- Limits how far a compressor's discharge reed opens, and keeps the reed over its ports.
- Datum: the reed's bolt axis at the valve plate's top face; x toward the reed's tip; mm.
- Reed: spring strip, 0.5 thick, 16 wide, reaching x = 66; it lies on the plate and is clamped at x = 0.
- Ports: 10 across, at x = 40.5 and 56.5.
- Plate: M6 threads at x = 0 and 87; pockets 11 × 5, 1.5 deep, centred at x = 46, y = ±10.5.
- Free height above the plate: 10.
- Wanted lift: 1 to 3.
- The reed strikes up to 50 times a second, in air at up to 220 °C.
- 40,000 a year, two to a compressor.

A reed lives longest if it rolls onto its stop. The holder's underside therefore rises from x = 8 to x = 65 in one curve of 450 radius, then runs straight on past the reed's tip. The reed rolls on from its root, which limits its stress to 190 GPa × 0.5 / (2 × 450) = 106 MPa. The ports can open 32.5² / (2 × 450) = 1.17 and 48.5² / (2 × 450) = 2.61. Any radius from 392 to 528 keeps both within the wanted 1 to 3. The tool must bend the strip tighter than 450, because strip of 200 MPa yield springs back by about 3 × 200 / (210,000 × 2) = 0.0014 per mm of curvature: that asks for a radius of about 1 / (1/450 + 0.0014) = 276, to be corrected on the first bends. The range leaves room only for the scatter in springback.

A lower arch, level at 1.8 and with its far leg over the reed's tip, would stand only 0.6 above the reed at x = 66. The tip would stop with the ports about 0.25 and 0.45 open, and to bow the reed to a lift of 1 would take over 1 bar across it. Nor would the reed roll: on any level crown its tip strikes first. The far leg therefore starts down beyond the tip, at x = 68, and reaches the far foot by x = 81 in bends of 10 radius. The holder's top is 6.4 above the plate, within the free 10.

It bridges both bolts, so blows at mid-span cannot bend it up as they would a free end. The far foot is 0.5 lower, because no reed lies under it.

Two lugs stand 18.4 apart at x = 43 to 49, leaving the reed 1.2 a side; it still covers the ports. They dip 0.9 into the plate's pockets, so the reed cannot slip under them.

Soft DC01 strip, 2 thick, is blanked and bent in one multi-slide run. Case hardening then resists the reed's blows, and zinc keeps off rust.

CAD program (FreeCAD, mm):

```python
"""Discharge holder. Its origin is on the reed's bolt axis at the reed's top face, 0.5 above the plate."""

import math

import FreeCAD as App
import Part
from FreeCAD import Vector

M6_CLEAR = 6.6
STRIP_W = 16
STRIP_END = 8
HOLDER_T = 2
HOLDER_SPAN = 87
REED_T = 0.5
ARCH_R = (450, 10, 10)  # the discharge reed rolls onto the holder's wide first bend, which limits how far it curves
ARCH = [(-STRIP_END, 0), (36.6, 0), (70, 4.26), (78.4, -REED_T), (HOLDER_SPAN + STRIP_END, -REED_T)]  # falls beyond the reed's tip
GUIDE_X, GUIDE_GAP, GUIDE_Z = (43, 49), 18.4, -1.4
LUG_INSET = 0.05  # the lugs' roots lie this far inside the strip's faces, so that all joins as one solid


def strip(length, *holes):
    """A round-ended strip that runs from its bolt toward +x."""
    r = STRIP_W / 2
    x0, x1 = r - STRIP_END, length - STRIP_END - r
    z = -5
    outline = Part.Wire([
        Part.makeLine(Vector(x0, -r, z), Vector(x1, -r, z)),
        Part.Arc(Vector(x1, -r, z), Vector(x1 + r, 0, z), Vector(x1, r, z)).toShape(),
        Part.makeLine(Vector(x1, r, z), Vector(x0, r, z)),
        Part.Arc(Vector(x0, r, z), Vector(x0 - r, 0, z), Vector(x0, -r, z)).toShape(),
    ])
    body = Part.Face(outline).extrude(Vector(0, 0, 15))
    for x in (0, *holes):
        body = body.cut(Part.makeCylinder(M6_CLEAR / 2, 15, Vector(x, 0, z)))
    return body


def bend(a, b, c, radius, height):
    """Start, middle and end of the rounded corner at b, at a height above the underside."""
    a0 = math.atan2(b[1] - a[1], b[0] - a[0])
    a1 = math.atan2(c[1] - b[1], c[0] - b[0])
    middle = (a0 + a1) / 2
    r = math.copysign(radius, a1 - a0)
    to_centre = r / math.cos((a1 - a0) / 2)
    x = b[0] - to_centre * math.sin(middle)
    z = b[1] + to_centre * math.cos(middle)
    return [Vector(x - (height - r) * math.sin(t), -STRIP_W, z + (height - r) * math.cos(t)) for t in (a0, middle, a1)]


def bent(side_view, radii):
    """Sheet whose underside follows side_view, which starts and ends level; each corner has its own radius."""
    corners = list(zip(side_view, side_view[1:], side_view[2:], radii))
    (x0, z0), (x1, z1) = side_view[0], side_view[-1]
    first, last = Vector(x0, -STRIP_W, z0), Vector(x1, -STRIP_W, z1)
    up = Vector(0, 0, HOLDER_T)
    edges = []
    point = first
    for corner in corners:
        start, middle, end = bend(*corner, 0)
        edges += [Part.makeLine(point, start), Part.Arc(start, middle, end).toShape()]
        point = end
    edges += [Part.makeLine(point, last), Part.makeLine(last, last + up)]
    point = last + up
    for corner in reversed(corners):
        start, middle, end = bend(*corner, HOLDER_T)
        edges += [Part.makeLine(point, end), Part.Arc(end, middle, start).toShape()]
        point = start
    edges += [Part.makeLine(point, first + up), Part.makeLine(first + up, first)]
    return Part.Face(Part.Wire(edges)).extrude(Vector(0, 2 * STRIP_W, 0))


def arch_block(width, top, radius):
    """A block across the guide, 2 too long at each end and 2 too deep, with its upper long edges rounded."""
    block = Part.makeBox(
        GUIDE_X[1] - GUIDE_X[0] + 4, width, top - GUIDE_Z + 2, Vector(GUIDE_X[0] - 2, -width / 2, GUIDE_Z - 2)
    )
    upper = [e for e in block.Edges if e.BoundBox.ZMin > top - 0.1 and e.BoundBox.XLength > 1]
    return block.makeFillet(radius, upper)


holder = bent(ARCH, ARCH_R).common(strip(HOLDER_SPAN + STRIP_END + STRIP_END, HOLDER_SPAN))

# two lugs guide the reed's tip; they are tilted to the strip's slope, then trimmed to length and depth
foot = bend(*ARCH[:3], ARCH_R[0], 0)[0].x
middle = sum(GUIDE_X) / 2
slope = math.asin((middle - foot) / ARCH_R[0])
crown = ARCH_R[0] * (1 - math.cos(slope))
outside = arch_block(GUIDE_GAP + 2 * HOLDER_T, crown + HOLDER_T - LUG_INSET, 1 + HOLDER_T)
lugs = outside.cut(arch_block(GUIDE_GAP, crown + LUG_INSET, 1))
lugs = lugs.rotated(Vector(middle, 0, crown), Vector(0, 1, 0), -math.degrees(slope))
guide = Part.makeBox(GUIDE_X[1] - GUIDE_X[0], 50, 50, Vector(GUIDE_X[0], -25, GUIDE_Z))

result = holder.fuse(lugs.common(guide)).removeSplitter()
Part.show(result)
```
